A small laser pointer shows the operator where a robot's claw is aimed. It needs a holder at the front of the wrist. Datum: top face of the wrist's cover, at the middle of its front edge.

- The cover lies on a solid wall that reaches 34 mm back from the edge. Two M4 threads are on the centreline, 10 and 24 mm behind the edge.
- The pointer has a 16 mm round base and an M6 stud pointing down. Its seat is 50 mm ahead of the edge and 17 mm above the cover, parallel to it. A nut goes on from below.
- The claw turns below and ahead: keep within 75 mm of the edge, and above the cover's level.
- The pointer weighs 35 g, but expect knocks of 50 N at the stud.
- Outdoors, 40 a year.

A knock decides the size here, as 35 g is nothing. I take a strip of 3.04 mm 5052, 22 mm wide, laser-cut and bent twice. Fifty newtons at the stud act 60 mm from the front screw, or 3,000 N mm. Across that screw's hole, 17.5 mm of width remain, and the stress is about 111 MPa, which this alloy bears without a permanent bend.

The two bends of 35° are opposite, so the front end is parallel to the cover and its upper face is 17 mm above it. The rear foot is 37 mm long and covers both threads; two 4.5 mm holes in line keep the pointer from turning sideways.

At the front a 6.6 mm hole takes the stud. The strip ends 12 mm beyond it, 62 mm ahead of the cover's edge and so clear of the claw.

Tumbling takes off the sharp edges, and the bracket is anodised.

The part in CadQuery (millimetres):

```python
"""Pointer bracket. x runs forward and z up; the middle of the cover's front edge, on its top face, lies at (300, 0, 34.04)."""

import math
import cadquery as cq
from cadquery.selectors import NearestToPointSelector as Nearest

T3 = 3.04
BEND_R = 4
CLEAR = {4: 4.5, 6: 6.6}  # ISO 273 medium
WRIST_HIGH = 31
POINTER_AT = (350, 48)
POINTER_SCREWS = [(276, 0), (290, 0)]

low = WRIST_HIGH + T3
high = POINTER_AT[1]
end = POINTER_AT[0] + 12
shift = T3 * math.tan(math.atan2(high - low, 325 - 305) / 2)  # the upper face's bends sit this far back

bracket = (
    cq.Workplane("XZ")
    .polyline([
        (268, low), (305, low), (325, high), (end, high),
        (end, high + T3), (325 - shift, high + T3), (305 - shift, low + T3), (268, low + T3),
    ])
    .close()
    .extrude(11, both=True)
)

# inside, then outside, of the two bends
bracket = bracket.edges(Nearest((305 - shift, 0, low + T3)) + Nearest((325, 0, high))).fillet(BEND_R)
bracket = bracket.edges(Nearest((305, 0, low)) + Nearest((325 - shift, 0, high + T3))).fillet(BEND_R + T3)

bracket = (
    bracket.copyWorkplane(cq.Workplane("XY", origin=(0, 0, 60)))
    .pushPoints(POINTER_SCREWS)
    .hole(CLEAR[4])
    .pushPoints([(POINTER_AT[0], 0)])
    .hole(CLEAR[6])
)

result = bracket
```
